- Heart of a robotic hand's wrist, where two hinge axes cross. Five a year.
- The palm hangs on two 5 mm pins along X, the forearm on two along Y. The bushes on all four are centred 24.1 mm from the middle.
- The palm's thrust, taken as 881 N, comes in by the X pins and leaves by the Y pins.
- Twenty tendons, 0.5 mm thick, pass through near the centre: rows of seven at y ±2.2, pitch 2.2, and six between them. They arrive from below at up to 43° from upright and turn upward here. They slide under load as the wrist bends by ±30° and tilts by ±15°.
- Room: 40 mm square, z ±4.5. Other tendons pass at x ±17.8, y ±9 and at x ±3.9, y ±17.8; stay clear of them. A printed ring that guides them is shaped to the core and bonded over it.

Each pin carries 440 N on an overhang, and only 9 mm of height is free. That rules out a printed part. The core is a milled block, 36 x 30 x 8 mm.

A 5 mm socket in 8 mm leaves walls of 1.5 mm. On the Y pins the load acts 9.1 mm outside the core, and I estimate up to 450 MPa where they pry. Ordinary stainless would yield, so I use 17-4PH bar bought aged to H1150, at about 725 MPa. The estimate still needs a test. The sockets are reamed in a jig, and each pin stops on the drill's cone.

Pockets from both sides thin the middle to a 3.2 mm web. Its 20 eyes are 1.1 mm wide, with mouths rounded to 1.1 mm and polished, because the tendons slide there as they bend. Corner radii of 14 mm clear the outer tendons.

The ridges between the eyes set that radius. At 2.2 mm pitch the mouths run into each other, and in the middle row they meet in sharp ridges. Four tendons come in there from the sides at about 40°; with the core tilted by 15° they need up to 55° of turn. Mouths of 1.5 mm would meet after about 52°, and these tendons would rub over a ridge under load. At 1.1 mm the mouths meet only after 60° (cos 60° = 0.55 / 1.1), so the tendons leave the metal 5° before the ridge. The price is a tighter bend, of 2.2 times the tendon's thickness instead of 3. The ridges are blunted in polishing, as a slack tendon may still touch them.

CAD program (CadQuery, mm):

```python
"""Wrist core. Takes the tendons' thrust from wrist pins to trunnions; the digits' tendons cross both wrist axes in its polished eyes"""

import math
import cadquery as cq

GAP = 0.2
FIT = 0.02
CORE_L, CORE_W, CORE_H, CORE_R, CORE_WEB, CORE_POCKET = 36, 30, 8, 14, 3.2, (21, 13.5, 3.5)
PIVOT_D = 5
WRIST_PIN_X = 12.8
TRUNNION_Y = 8.9
GRID_PITCH, GRID_HOLE, MOUTH_R = 2.2, 1.1, 1.1  # so neighbouring mouths meet only after 60 degrees of turn; the tendons need up to 55
GROOVE_HOLES = [(-3, -1), (-2, -1), (-1, -1), None, (0, -1), (1, -1), (2, -1), (3, -1), (1.5, 0), (2.5, 0), None, (0.5, 0)]  # half of the eyes, in pitches; None is a tendon that passes outside the core
GRID = [(s * h[0] * GRID_PITCH, s * h[1] * GRID_PITCH) for s in (1, -1) for h in GROOVE_HOLES if h]


def centred(length, width, radius, height):
    return cq.Workplane("XY").box(length, width, height).edges("|Z").fillet(radius)


def turned(profile):
    """A solid of revolution about Z from (radius, z) corners."""
    return cq.Workplane("XZ").polyline(profile).close().revolve(360, (0, 0), (0, 1))


def hourglass(d, radius, land, reach):
    """A hole along Z whose wall curves away above and below its land, for a tendon that slides round the mouth."""
    x, z = d / 2 + radius, land / 2
    k = radius * math.sqrt(0.5)
    return (
        cq.Workplane("XZ")
        .moveTo(0, -reach)
        .lineTo(x, -reach)
        .lineTo(x, -z - radius)
        .threePointArc((x - k, -z - k), (d / 2, -z))
        .lineTo(d / 2, z)
        .threePointArc((x - k, z + k), (x, z + radius))
        .lineTo(x, reach)
        .lineTo(0, reach)
        .close()
        .revolve(360, (0, 0), (0, 1))
    )


piece = centred(CORE_L, CORE_W, CORE_R, CORE_H)

pocket = centred(*CORE_POCKET, (CORE_H - CORE_WEB) / 2)
for side in (1, -1):
    piece = piece.cut(pocket.translate((0, 0, side * (CORE_H + CORE_WEB) / 4)))

eyelet = hourglass(GRID_HOLE, MOUTH_R, CORE_WEB - 2 * MOUTH_R, CORE_WEB / 2 + GAP)
for x, y in GRID:
    piece = piece.cut(eyelet.translate((x, y, 0)))

r = (PIVOT_D + FIT) / 2
seat = turned([(0, -0.58 * r), (r, 0), (r, CORE_L), (0, CORE_L)])  # the pin stops on the drill's cone
for axis, end in (((1, 0, 0), TRUNNION_Y), ((0, 1, 0), WRIST_PIN_X)):
    for angle in (90, -90):
        piece = piece.cut(seat.translate((0, 0, end)).rotate((0, 0, 0), axis, angle))

result = piece
```
